Please design the sheet for a motor's wound core. Twenty-two equal sheets make a stack 7.7 mm high, so we need 66,000 a year.

All sizes are from the motor's axis. The stack is bonded onto an aluminium tube of 14.95 mm diameter, which also takes away its heat. Outside it turn fourteen magnets whose inner faces lie at radius 17.23; the closer the core comes to them the better, but bearing play and run-out need about a quarter of a millimetre. There are twelve coils, each of 21 turns of wire 0.49 mm over its enamel, on 0.25 mm of insulation. The wire is laid in from outside, between neighbouring teeth. A plastic ring on the end of the stack locates on three 1 mm pegs at radius 8.9, 120° apart, each in line with a tooth. The motor turns at 6,000 rpm. Keep the flux in the steel under 1.8 T.

Seven pole pairs at 6,000 rpm reverse the flux at 700 Hz, so the sheet is a low-loss silicon steel, M270-35A, whose 0.35 thickness gives the 7.7 stack. At 66,000 a year a progressive die pays.

The outside is 33.9, an air gap of 0.28. The bore is 15, leaving 0.025 a side for the bond.

The teeth are parallel, 3.6 wide, so flux density stays even along them. We estimate 1.77 T, to be tested. The yoke behind each slot is 2.7, more than the half tooth width that it carries. Slot mouths of 2 pass the 0.49 wire easily; wider ones would let the rotor cog more. The tooth tips are about 0.5 thick, still more than the sheet, so they punch cleanly.

Each tooth has a 1.1 hole at its root, at radius 8.7. There the steel is widest, and the hole leaves 1.80 on each side, up to the slot's corner, for the flux of half a tooth, 1.8 wide. That keeps our estimate at 1.77 T beside the hole, and leaves 0.65 between hole and bore. Holes at the pegs' radius of 8.9 would leave only 1.68 a side, at 1.90 T, 0.1 T over the limit. So we ask the ring's designer to move its three pegs in from 8.9 to 8.7 too, before the die is made; with 0.05 of play all round, they wouldn't enter the holes otherwise. The holes align the stack on pins, and three of them then take the ring's pegs.

CAD program (build123d, mm):

```python
"""Stator lamination."""

import math
from build123d import *

TEETH = 12
TOOTH_PITCH = 360 / TEETH
LAMINATION_T = 0.35
CORE_D = 33.9
CORE_BORE = 15
YOKE_AT = 10.1  # along a tooth, from the axis
SHOE_AT = 16.1
TOOTH_W = 3.6  # keeps the warm magnets' flux along the tooth under 1.8 T
SLOT_MOUTH = 2  # keeps the cogging under 1 mN m
SLOT_R = 0.25
STACK_HOLE_D = 1.1  # one at the root of each tooth, for the stacking pins and the insulator's pegs
STACK_HOLE_AT = 8.7  # leaves half a tooth's width of steel on each side, up to the slot's corner


def slot_corners(inset, mouth, to):
    """The slot between the tooth on +x and the next one, with its walls moved in by inset and its mouth running out to `to`."""
    half = TOOTH_PITCH / 2
    side = TOOTH_W / 2 + inset
    along = [Vector(u, side).rotate(Axis.Z, -half) for u in (YOKE_AT + inset, SHOE_AT - inset)]
    lip = along[1].X - (along[1].Y + mouth / 2) * math.tan(math.radians(half))
    flank = [(p.X, p.Y) for p in along] + [(lip, -mouth / 2), (to, -mouth / 2)]
    corners = flank + [(x, -y) for x, y in reversed(flank)]
    return [tuple(Vector(x, y).rotate(Axis.Z, half))[:2] for x, y in corners]


def core_outline():
    with BuildSketch(mode=Mode.PRIVATE) as slot:
        Polygon(*slot_corners(0, SLOT_MOUTH, CORE_D / 2 + 1), align=None)
        fillet(slot.vertices().sort_by_distance((0, 0, 0))[:6], SLOT_R)
    with BuildSketch(mode=Mode.PRIVATE) as outline:
        Circle(CORE_D / 2)
        Circle(CORE_BORE / 2, mode=Mode.SUBTRACT)
        with PolarLocations(0, TEETH):
            add(slot.sketch, mode=Mode.SUBTRACT)
        with PolarLocations(STACK_HOLE_AT, TEETH):
            Circle(STACK_HOLE_D / 2, mode=Mode.SUBTRACT)
    return outline.sketch


with BuildPart() as lamination:
    extrude(core_outline(), amount=LAMINATION_T)

result = lamination.part
```
